Design the insulating rear wall of a four-pole 3200 A breaker cradle. It holds the main terminals and houses the sprung clusters that the breaker plugs into. 3,000 a year.

Datum: cradle centre, shelf, and the side plates' rear edge (forward positive).

- Eight terminals at x ±57.5 and ±172.5, z 97 and 211: 80 mm discs behind, with 74 mm spigots ending at +6. Their screws must clamp copper only.
- Eight cluster blocks against the spigots, 82 mm wide, each with two 6.3 mm screws 95 mm apart and ears seated at +19. Plugging in pushes each with 390 N.
- A shutter mask at +70, on eight 4.2 mm screws at x ±233, z 154 ±54 and ±78.
- Side plates 546 mm apart inside. Above z 336 their rear edge slopes forward at 45° to +32, then rises to z 378. Their bars, rear face at +22, take 6.3 mm screws at x ±262, z 42, 138, 225 and 312.
- 690 V, 12 kV impulse; at least 14 mm clearance between poles.
- Let warm air out above the terminals; admit no test finger (IP2X) to the bays.

One moulding does the work of wall, pole barriers and cluster housing. Glass-polyester SMC insulates, stands the heat of the copper and is stiff enough to take the plug-in push. It is compression-moulded. Every hole, rib and slot opens to the front or the rear with 0.6° of draft, so the tool needs no slides.

Between the side plates the wall is 545 mm wide at its rear, which leaves 0.5 mm a side. At 546 mm, exactly their spacing, paint or a slightly wide moulding would jam it. The laps behind the plates, 3.5 mm a side, cover the gap up to z 336, and beside the sloping top it stays under 1 mm.

The wall is 8 mm thick at the terminals. A recess 0.2 mm deep round each spigot hole keeps the disc off the plastic, so the joint can't loosen as plastic creeps.

Behind, ribs 19 mm deep form eight pockets. Between neighbouring discs they lengthen the surface path from 35 to about 73 mm.

In front, barriers 6 mm thick at the root reach the mask and stand between neighbouring clusters. Roof and floor have 4 mm slots, too narrow for a 12 mm test finger. Warm air from the upper bays rises through the roof and leaves by 51 slots in the sloping top. Small ribs beside each cluster keep its outer fingers in place.

The part in CadQuery (millimetres):

```python
"""Terminal wall."""

import cadquery as cq


def pairs(x, *levels):
    return [(side * x, level) for level in levels for side in (-1, 1)]


def row(count, pitch, middle=0):
    return [middle + pitch * (k - (count - 1) / 2) for k in range(count)]


def about(centre, wide, high):
    return centre[0] - wide / 2, centre[0] + wide / 2, centre[1] - high / 2, centre[1] + high / 2


def inset(box, by):
    return box[0] + by, box[1] - by, box[2] + by, box[3] - by


PLAY = 0.2
FREE = 0.1
DRAFT = 0.6
PILOT = {2.9: 2.4, 4.2: 3.7, 6.3: 5.6}  # for tapping screws in plastics
HALF_W = 278
SIDE_T = 5
HEIGHT = 439
SHOULDER_Z = 378
INNER = HALF_W - SIDE_T
SIDE_PLAY = 0.5  # to each side plate, for paint and a wide moulding
POLE_PITCH, LOWER_Z, UPPER_Z = 115, 97, 211
POLES, WALLS, MID_Z = row(4, POLE_PITCH), row(5, POLE_PITCH), (LOWER_Z + UPPER_Z) / 2
TERMINALS = [(x, z) for x in POLES for z in (LOWER_Z, UPPER_Z)]
SLOPE_Z = 336
SLOPE = 32
WALL_BAR_X, WALL_BAR_Y, WALL_SCREW_Z = 262, 22, (42, 138, 225, 312)
POCKET_FLOOR, WALL_T, WALL_LOW, WALL_HALF = -2, 6, 13.5, 276.5
FRAME, FRAME_Y, FRAME_R, FRAME_RIM, FRAME_RIB, FRAME_RIB_Z = (-249, 249, 14, 314), -21, 10, 12, 8, 152
VENTS, VENT_W, VENT_Z = row(51, 10), 5, (342, 375)
WALL_INSIDE = [(WALL_T, WALL_LOW + PLAY), (WALL_T, SLOPE_Z - 5), (SLOPE + 8, SLOPE_Z + SLOPE - 3), (SLOPE + 8, SHOULDER_Z)]
BARRIER_T, BARRIER_H, BAY_VENTS, BAY_VENT_W = 6, 216, row(5, 18), 4  # the vents pass no test finger, IP2X
BAR_W = 80
BAR_T = 20
DISC_D = 80
SPIGOT_D = 74
TONGUE_END = 45
JAW_T = 8
JAW_BACK = 22
JAWS = row(10, 8.2)
CLUSTER_HALF = JAWS[-1] + JAW_T / 2
EAR_Y, EAR_END, EAR_SCREW_X, EAR_SEAT_H = (19, 29), 54, 47.5, 13  # two ears screw each block, and with it the terminal, to the wall
MASK_Y = 70
SHUTTER_GUIDES = (54, 78)
SHUTTER_GUIDE_X = WALLS[-1] + BARRIER_T / 2
MASK_SCREWS = pairs(SHUTTER_GUIDE_X, *[side * z for side in (-1, 1) for z in SHUTTER_GUIDES])


def blocks(start, end, *boxes, r=0):
    """Blocks along y over boxes in x and z; their draft narrows them toward the end."""
    side = 1 if end > start else -1
    profile = cq.Sketch()
    for x0, x1, z0, z1 in boxes:
        centre = ((x0 + x1) / 2, -side * (z0 + z1) / 2)
        profile = profile.push([centre]).rect(abs(x1 - x0), abs(z1 - z0)).reset()
    if r:
        profile = profile.vertices().fillet(r).reset()
    plane = cq.Plane(origin=(0, start, 0), xDir=(1, 0, 0), normal=(0, side, 0))
    return cq.Workplane(plane).placeSketch(profile).extrude(abs(end - start), taper=DRAFT)


def pins(start, end, d, *centres):
    """Round pins along y, of diameter d at the start; their draft narrows them toward the end."""
    side = 1 if end > start else -1
    plane = cq.Plane(origin=(0, start, 0), xDir=(1, 0, 0), normal=(0, side, 0))
    return (
        cq.Workplane(plane)
        .pushPoints([(x, -side * z) for x, z in centres])
        .circle(d / 2)
        .extrude(abs(end - start), taper=DRAFT)
    )


def ear_screws():
    return [(x + u, level) for x, z in TERMINALS for u, level in pairs(EAR_SCREW_X, z)]


left, right, low, high = inset(FRAME, FRAME_RIM - FRAME_RIB / 2)
edges = [left, *WALLS[1:4], right]
pockets = [inset((x0, x1, *levels), FRAME_RIB / 2) for x0, x1 in zip(edges, edges[1:]) for levels in ((low, FRAME_RIB_Z), (FRAME_RIB_Z, high))]
wall_screws, mask_screws = pairs(WALL_BAR_X, *WALL_SCREW_Z), [(x, MID_Z + z) for x, z in MASK_SCREWS]
decks = row(2, BARRIER_H - BARRIER_T, MID_Z)  # the floor and the roof of the clusters' bays

wall = (
    cq.Workplane("YZ", origin=(-INNER, 0, 0))
    .polyline([(0, WALL_LOW), *WALL_INSIDE, (SLOPE, SHOULDER_Z - PLAY), (SLOPE, SLOPE_Z + SLOPE), (0, SLOPE_Z)])
    .close()
    .extrude(2 * INNER)
    .intersect(blocks(0, MASK_Y, (SIDE_PLAY - INNER, INNER - SIDE_PLAY, 0, HEIGHT)))
)
lap = (  # laps the side plates
    cq.Workplane("YZ", origin=(-WALL_HALF, 0, 0))
    .polyline([(0, WALL_LOW), (0, SLOPE_Z), (POCKET_FLOOR, SLOPE_Z + POCKET_FLOOR), (POCKET_FLOOR, WALL_LOW + FREE)])
    .close()
    .extrude(2 * WALL_HALF)
)
wall = (
    wall.union(lap)
    .union(blocks(POCKET_FLOOR, FRAME_Y, FRAME, r=FRAME_R))
    .cut(blocks(FRAME_Y, POCKET_FLOOR, *pockets, r=1))
    .cut(blocks(0, MASK_Y, *[(x - VENT_W / 2, x + VENT_W / 2, *VENT_Z) for x in VENTS]))
    .cut(pins(POCKET_FLOOR, WALL_T, SPIGOT_D + 2 * PLAY, *TERMINALS))
    .cut(pins(POCKET_FLOOR, POCKET_FLOOR + PLAY, DISC_D + 2 * PLAY, *TERMINALS))  # so that the discs' screws clamp copper alone
    .union(blocks(WALL_T, MASK_Y, *[about((x, MID_Z), BARRIER_T, BARRIER_H) for x in WALLS]))
    .union(blocks(WALL_T, MASK_Y, about((0, MID_Z), 2 * POLES[-1] + BAR_W, BARRIER_T)))
    .union(blocks(WALL_T, MASK_Y, *[about((0, z), 2 * WALLS[-1], BARRIER_T) for z in decks]))
    .cut(blocks(MASK_Y, WALL_T + 10, *[about((x + u, z), BAY_VENT_W, 2 * BARRIER_T) for x in POLES for u in BAY_VENTS for z in decks]))
    .union(blocks(WALL_T, TONGUE_END, *[about((x + u, level), 4, 2 * JAW_BACK) for x, z in TERMINALS for u, level in pairs(CLUSTER_HALF + PLAY + 2, z)]))  # key the clusters and keep their fingers in
    .cut(blocks(TONGUE_END, EAR_Y[0], *[about(at, 2 * EAR_SCREW_X, BAR_T + 1) for at in TERMINALS]))
    .union(blocks(WALL_T, EAR_Y[0], *[(x + side * (CLUSTER_HALF + 1), x + side * (EAR_END + 2), *row(2, EAR_SEAT_H, z)) for x, z in TERMINALS for side in (-1, 1)]))
    .cut(pins(EAR_Y[0], POCKET_FLOOR + 4, PILOT[6.3], *ear_screws()))
    .union(pins(WALL_T, MASK_Y, 11, *mask_screws))
    .cut(pins(MASK_Y, MASK_Y - 14, PILOT[4.2], *mask_screws))
    .union(pins(WALL_T, WALL_BAR_Y, 16, *wall_screws))
    .cut(pins(WALL_BAR_Y, WALL_T, PILOT[6.3], *wall_screws))
)

result = wall
```
